Books lean on this upright from both faces of a children's cart, up to 10 kg a side. Each cart has two, one above the other, so we need 10,000 a year from a small crew.

The lower one stands between two shelves whose facing surfaces are 231 mm apart. The upper one stands just above the upper shelf, and its top edge is open to children, who may push it sideways with 90 N.

Use the middle of that 231 mm height as datum. The end panels are 460 mm apart, and each has an upright groove 3 mm deep and 9.5 mm wide for the divider. Through each panel come two 4 mm screws, 80 mm above and 80 mm below the datum, which reach 24.5 mm into the divider's end.

I want one piece for both places, and one that can't be fitted wrongly. So the board is symmetrical: 230 mm high, with both long edges rounded 2 mm and the end pilots 80 mm either side of the middle. Between the shelves it has 0.5 mm of room above and below, so it never holds the frame open.

It is 9 mm MDF, sawn 466 mm long to reach the floors of both grooves, then painted. With hinged ends, 90 N at mid-span would bow it 90 × 460³ / (48 × 2,700 × 13,970) = 5 mm, and more at the top edge if pushed there. The grooves and the two widely spaced screws at each end resist that turning, and also stiffen the cart against leaning.

The pilots are 3 mm wide and 25.5 mm deep, which leaves 3 mm of board on either side.

The model, in CadQuery:

```python
"""Divider, lying flat: its height runs along x, with the datum at the origin. Both long edges are round, so it fits either way up."""

import cadquery as cq

SPAN = 460  # between the sides
BOARD_T = 9  # one MDF sheet for sides, shelves and dividers
EDGE_R = 2
TIER = 240  # from shelf to shelf
HOUSING = 3
PLAY = 0.5  # for sheet, saw and paint, above and below a divider
BOARD_L = SPAN + 2 * HOUSING
DIVIDER_H = TIER - BOARD_T - 2 * PLAY
FRAME_SCREW_LENGTH = 30
FRAME_SCREW_PILOT = 3  # into a board's edge; the pilot clears the core, so it doesn't wedge
SINK = 0.5  # countersunk heads lie below the face
SPARE = 1  # a blind hole's depth beyond what goes into it
DIVIDER_SCREWS = (-80, 80)  # from the middle of its height
FOOT_PILOT = FRAME_SCREW_LENGTH + SINK - BOARD_T + SPARE
END_PILOT = FOOT_PILOT + HOUSING

screws = [(x, 0) for x in DIVIDER_SCREWS]

strip = (
    cq.Workplane("XY")
    .box(DIVIDER_H, BOARD_L, BOARD_T)
    .edges("|Y")
    .fillet(EDGE_R)
    .faces("<Y")
    .workplane()
    .pushPoints(screws)
    .hole(FRAME_SCREW_PILOT, END_PILOT)
    .faces(">Y")
    .workplane()
    .pushPoints(screws)
    .hole(FRAME_SCREW_PILOT, END_PILOT)
)

result = strip
```
